- Front half of a toy robot's white head; it carries the face. 60,000 a year.
- Datum: neck axis and the head's underside. The seam is the upright plane through the axis; there the head is 64 mm wide and 58 high.
- Rear half: 2.2 mm screws come forward 19 mm either side, at heights 6.6 and 45.4, from sockets 4.6 wide and 1 deep.
- Neck: 12 mm journal, turning ±45° between stops in the rear half. A rubber ring, 1.15 mm when squeezed, lies under its flange at height 4.15.
- Ears: 9.4 mm spigots, 30.8 out, height 22.7, tipped 5.5° down; hooks grip 1.9 mm behind their seats.
- Visor: 53 wide, heights 6.4 to 43.2; it stands 15.6 ahead of the seam. Its 4.4 mm posts, at heights 23.4 and 37.6, end 12.6 ahead and take the eye board's screws.
- Lamps: 13.3 either side, height 25. Lenses, 16.6 across the flange, turn 18° outward and need support behind; their backs are centred 23.2 ahead of the seam.
- On the middle line: the microphone's two leads come back from the visor at height 15.2; the infrared receiver, 5 wide and 4 high, looks forward from the eye board at height 30.6.
- Loads: 67 N upward, 0.45 N·m twist.

One piece has to be shell, neck bearing and frame for the face. It is moulded in white ABS with 1.8 mm walls, and opens front to back with 0.7° of draft.

A 1.6 mm bulkhead closes the visor's pocket. The visor's posts pass through it, and 7 mm bosses behind it carry the eye board. The same two screws clamp board, bulkhead and visor together. If bosses and posts ended level, 12.6 mm ahead of the seam, the screws could tighten the board on the posts and leave the bulkhead slack. So the bosses reach 0.2 mm further back, to 12.4 mm, and the board sits on them, clear of the posts.

Two round cups stand forward from the bulkhead. Their ends are cut to the slant of the eyes and support the lenses; their walls keep each lamp's light in its own eye.

The floor is thickened to 3 mm round the neck. The flange at 4.15 mm then squeezes the ring to its 1.15 mm, and the thicker floor takes the 67 N pull.

Four posts project 1 mm past the seam into the rear half's sockets, so they align the halves before the screws go in.

CAD program (CadQuery, mm):

```python
"""Helmet front, drawn in its place on the robot: z is measured from the ground, so the head's underside is at z = 160.6. The face looks toward -y."""

import math
import cadquery as cq

WALL = 1.8  # helmet and torso
DRAFT, FINE_DRAFT = 0.7, 0.55  # on walls; on pivots and in bores
GAP = 0.1  # between pieces that lie still
RUN = 0.2  # on the diameter of a moulded pivot
PAST = 1.5  # a shell's room is drawn this far past its seam
PILOT_D = 1.75
POST_D, WELL_D, BOSS_D = 4.4, 4.6, 7
NEST = 1  # a post enters the boss opposite, and locates the halves
NECK_Z = 160.6
HELMET = [(160.2, 21, 17, 2.7), (161.6, 26, 22.4, 2.9), (166, 28.6, 25.4, 2.9), (176, 31.5, 28.2, 2.8), (187, 33.2, 29, 2.8),
          (197, 32.4, 27.6, 2.8), (205, 29.2, 24.2, 2.8), (211, 23.6, 18.4, 2.7), (214.6, 15, 11.4, 2.3), (216, 4, 3, 2)]  # height, half width, depth, power
CREST = [(0, 218.4, 12.6), (8, 217.5, 12.5), (14.5, 215.5, 12.3), (19, 212, 12), (21.6, 208, 11.8)]  # from the seam, height, half width
CHEEK_PLATE = [(24, 192.6), (28.6, 200.2), (33, 195), (33, 184), (24, 182.4)]
VISOR = [(14, 167, 40), (25.2, 168.6, 10), (27.2, 186, 40), (24.6, 198.6, 12), (13.2, 203.8), (10.6, 201.4)]
BROW = [(10, 200.6), (14.4, 204.2), (6, 205.8, 20)]
BULKHEAD_Y, BULKHEAD_T, EYE_BOARD_Y = -15.6, 1.6, -12.4  # behind the visor; the board sits 0.2 clear of the visor's posts, so that its screws clamp the bulkhead
EYE_X = 14.4
EYE_Y = -26.6
EYE_Z = 185.6
EYE_TURN = 18
EYE_DEPTH = 3.6  # rim and lens
LAMP_X = EYE_X - EYE_DEPTH * math.sin(math.radians(EYE_TURN))
MIC_Z = 175.8
RECEIVER_Z = 191.2
VISOR_POSTS = [(0, 184), (0, 198.2)]
HELMET_POSTS = [(s * x, z) for s in (1, -1) for x, z in ((19, 206), (19, 167.2))]
EAR_X, EAR_Z, EAR_TILT = 30.8, 183.3, 5.5
EAR_HOLE_D = 9.6
NECK_D = 12
CHIN_W, CHIN_T = 26, 3  # the helmet's floor is thicker round the neck


def slope(degrees):
    return math.tan(math.radians(degrees))


def both_sides(half):
    """The points of a half outline, and their mirror image."""
    return [*half, *[(-p[0], *p[1:]) for p in reversed(half) if p[0]]]


def oblong(at, width, height, radius=0.0):
    return [(at[0] + i * width / 2, at[1] + j * height / 2, radius) for i, j in ((-1, -1), (1, -1), (1, 1), (-1, 1))]


def outline(points, y, inset=0.0):
    """The wire of an (x, z) polygon at y. A point's third number rounds its corner; an inset moves every edge inward."""
    corners = [cq.Vector(p[0], p[1]) for p in points]
    hand = math.copysign(1, sum(a.cross(b).z for a, b in zip(corners, corners[1:] + corners[:1])))
    arcs = []
    for before, here, after, p in zip(corners[-1:] + corners[:-1], corners, corners[1:] + corners[:1], points):
        u, v = (here - before).normalized(), (after - here).normalized()
        here = here + cq.Vector(-u.y - v.y, u.x + v.x) * (hand * inset / (1 + u.dot(v)))
        turn = math.atan2(u.cross(v).z, u.dot(v))
        if len(p) > 2 and p[2]:
            radius = max(p[2] - inset * math.copysign(1, turn * hand), 0.2)
            run, rise = radius * math.tan(abs(turn) / 2), radius * (1 / math.cos(turn / 2) - 1)
            arcs.append([here - u * run, here + (v - u).normalized() * rise, here + v * run])
        else:
            arcs.append([here])
    path = cq.Workplane("XZ", origin=(0, y, 0)).moveTo(arcs[0][0].x, arcs[0][0].y)
    for arc, following in zip(arcs, arcs[1:] + arcs[:1]):
        if len(arc) > 1:
            path = path.threePointArc(arc[1], arc[2])
        path = path.lineTo(following[0].x, following[0].y)
    return path.close().val()


def loft(wires, ruled=False):
    return cq.Workplane(obj=cq.Solid.makeLoft(wires, ruled))


def prism(points, start, end, draft, inset=0.0):
    """An outline drawn along y; with draft it narrows toward its end."""
    return loft([outline(points, start, inset), outline(points, end, inset + abs(end - start) * slope(draft))], ruled=True)


def rod(d, at, start, end, draft=0.0, lead=0.0):
    """A round pin or hole along y, d across at its start. A lead chamfers the start of a pin, or, if negative, flares a hole."""
    length, way = abs(end - start), math.copysign(1, end - start)
    mouth = [(d / 2 - lead, start), (d / 2, start + way * abs(lead))] if lead else [(d / 2, start)]
    return (
        cq.Workplane("ZY", origin=(at[0], 0, at[1]))
        .polyline([(0, start), *mouth, (d / 2 - length * slope(draft), end), (0, end)])
        .close()
        .revolve(360, (0, 0, 0), (0, 1, 0))
    )


def within(room, *features):
    """Posts and ribs, trimmed where they run into a shell's wall."""
    fused = features[0]
    for feature in features[1:]:
        fused = fused.union(feature)
    return room.intersect(fused)


def post(at, tip, base):
    return rod(POST_D, at, tip, base, -DRAFT, 0.3)


def pilot(at, mouth, floor, d=PILOT_D):
    return rod(d, at, mouth, floor, FINE_DRAFT, -0.25)


def half_section(height, half, seam, crown, power, lean, count=16):
    """Half an outline along the seam, bulging to crown. Power 2 is an ellipse, 6 nearly square."""
    high = crown - seam
    lean = min(lean * abs(high), 0.6 * half)
    turns = [k * math.pi / 200 for k in range(201)]
    rise = [abs(math.sin(t)) ** (2 / power) if 0 < k < 200 else 0 for k, t in enumerate(turns)]
    fine = [cq.Vector((half - lean * r) * math.copysign(abs(math.cos(t)) ** (2 / power), math.cos(t)), seam + high * r, height) for t, r in zip(turns, rise)]
    run = [0.0]
    for a, b in zip(fine, fine[1:]):
        run.append(run[-1] + (b - a).Length)
    points = [fine[0]]
    for k in range(1, count):
        s = run[-1] * k / count
        i = max(j for j, r in enumerate(run) if r <= s)
        points.append(fine[i] + (fine[i + 1] - fine[i]) * ((s - run[i]) / (run[i + 1] - run[i])))
    points.append(fine[-1])
    ways = [cq.Vector(-lean, way * high, 0).normalized() * (run[-1] / count) for way in (1, -1)]
    bulge = cq.Edge.makeSpline(points, tangents=ways, parameters=[float(k) for k in range(count + 1)], scale=False)
    return cq.Wire.assembleEdges([bulge, cq.Edge.makeLine(fine[-1], fine[0])])


def even(rows, count=16):
    """Rows at even steps, on curves that pass through the given ones and never overshoot them."""
    steps = [math.hypot(b[0] - a[0], max(abs(v - u) for u, v in zip(a[1:3], b[1:3]))) for a, b in zip(rows, rows[1:])]
    rates = [[(v - u) / h for u, v in zip(a, b)] for a, b, h in zip(rows, rows[1:], steps)]
    slopes = [rates[0], *([2 * p * q / (p + q) if p * q > 0 else 0 for p, q in zip(a, b)] for a, b in zip(rates, rates[1:])), rates[-1]]
    out = []
    for i in range(count):
        s, k = i * sum(steps) / (count - 1), 0
        while k < len(steps) - 1 and s > steps[k]:
            s, k = s - steps[k], k + 1
        t, h = s / steps[k], steps[k]
        out.append([(1 + 2 * t) * (1 - t) ** 2 * a + t * (1 - t) ** 2 * h * p + t * t * (3 - 2 * t) * b + t * t * (t - 1) * h * q
                    for a, b, p, q in zip(rows[k], rows[k + 1], slopes[k], slopes[k + 1])])
    return out


def skin(inset=0.0):
    """The lofted body in front of the seam. With an inset it is the room inside, and reaches past the seam."""
    rows = even(HELMET)
    sections = []
    for k, (height, half, depth, power) in enumerate(rows):
        a, b = rows[max(k - 1, 0)], rows[min(k + 1, len(rows) - 1)]
        wider, deeper = [(b[i] - a[i]) / (b[0] - a[0]) for i in (1, 2)]
        mean = (2 * wider + deeper) / 3
        tilt = mean / math.hypot(1, mean)
        less = [inset * min(math.hypot(1, g) - g * tilt, 1.5) for g in (wider, deeper)]
        lean = slope(1.2) * min(math.hypot(1, wider), 3)
        sections.append(half_section(height + inset * tilt, half - less[0], PAST * (inset > 0), -max(depth - less[1], 0.3), power, lean))
    return loft(sections)


def crest(inset=0.0, narrower=0.0, rows=CREST):
    """The ridge over the helmet, lofted from the seam."""
    sections = []
    for y, top, half in rows:
        level = inset * y / CREST[-1][0] - y if y else PAST * (inset > 0)
        ridge = [(half - narrower + 4, top - 8), (half - narrower, top, 1)]
        sections.append(outline(both_sides(ridge), level, inset))
    return loft(sections)


def helmet_form(inset=0.0):
    flats = both_sides([(EAR_X + (z - EAR_Z) * slope(EAR_TILT), z) for z in (NECK_Z, 230)])  # chin, and seats of the ears
    form = skin(inset).union(crest(inset))
    if not inset:
        above = cq.Workplane("XY", origin=(0, 0, 214.8)).rect(198, 198).extrude(230 - 214.8)
        form = form.union(crest(0, 3.8, [(y, top + 0.35, half) for y, top, half in CREST[:3]]).intersect(above))  # panel on the crest
        plates = [prism([(s * x, z) for x, z in CHEEK_PLATE], -7, -40, DRAFT) for s in (1, -1)]
        form = form.union(within(skin(-0.5), *plates, prism(both_sides(BROW), -15, -40, DRAFT)))
    return form.intersect(prism(flats, PAST * 2 * (inset > 0), -40, DRAFT, inset))


def ear_hole(s):
    return (
        cq.Workplane("XY", origin=(0, 0, -3))
        .circle(EAR_HOLE_D / 2)
        .extrude(15)
        .rotate((0, 0, 0), (0, 1, 0), s * (90 + EAR_TILT))
        .translate((s * EAR_X, 0, EAR_Z))
    )


def eye_room(s):
    """The space in front of a light cup, square to the turned eye."""
    return (
        cq.Workplane("XY")
        .box(198, 30 + EYE_DEPTH, 198)
        .translate((0, (EYE_DEPTH - 30) / 2, 0))
        .rotate((0, 0, 0), (0, 0, 1), s * EYE_TURN)
        .translate((s * EYE_X, EYE_Y, EYE_Z))
    )


def chin_pad():
    return prism(oblong((0, NECK_Z + CHIN_T - 4), CHIN_W, 8, 1), 0, -30, -FINE_DRAFT)


def face_pocket(inset=0.0):
    return prism(both_sides(VISOR), BULKHEAD_Y - inset, -40, -DRAFT, inset)


def make_helmet_front():
    helmet = helmet_form().cut(helmet_form(WALL))
    webs = [prism(oblong((x, z - 2.6), POST_D - 0.4, 4.4), BULKHEAD_Y + BULKHEAD_T - 0.2, -30, -DRAFT) for x, z in HELMET_POSTS if z > EYE_Z]
    posts = [post(at, NEST, -30) for at in HELMET_POSTS]
    helmet = helmet.union(within(helmet_form(WALL / 2), face_pocket(-BULKHEAD_T), chin_pad(), *webs, *posts))
    for at in VISOR_POSTS:
        helmet = helmet.union(rod(BOSS_D, at, EYE_BOARD_Y, BULKHEAD_Y + 1))  # the eye board bears on these

    neck = cq.Workplane("XY", origin=(0, 0, NECK_Z - 20)).circle((NECK_D + RUN) / 2).extrude(20 + CHIN_T + 1)
    helmet = helmet.cut(face_pocket()).cut(ear_hole(1)).cut(ear_hole(-1)).cut(neck)

    for s in (1, -1):  # light cups, whose ends carry the lenses
        at = (s * LAMP_X, EYE_Z)
        cup = rod(18.6, at, BULKHEAD_Y + 0.5, -30, DRAFT).cut(rod(15.2, at, BULKHEAD_Y, -31, -DRAFT))
        helmet = helmet.union(cup.cut(eye_room(s)))

    # holes in the bulkhead
    bulkhead = cq.Workplane("XZ", origin=(0, BULKHEAD_Y, 0))
    depth = BULKHEAD_Y - EYE_BOARD_Y
    lights_and_mic = bulkhead.pushPoints([(-LAMP_X, EYE_Z), (LAMP_X, EYE_Z), (0, MIC_Z)]).circle(2.4).extrude(depth)
    wells = cq.Workplane("XZ", origin=(0, BULKHEAD_Y, 0)).pushPoints(VISOR_POSTS).circle(WELL_D / 2 + GAP).extrude(depth)
    receiver = cq.Workplane("XZ", origin=(0, BULKHEAD_Y, RECEIVER_Z)).rect(6.4, 5.6).extrude(depth).edges("|Y").fillet(1)
    helmet = helmet.cut(lights_and_mic).cut(wells).cut(receiver)

    for at in HELMET_POSTS:
        helmet = helmet.cut(pilot(at, NEST, -9.5))
    return helmet


result = make_helmet_front()
```
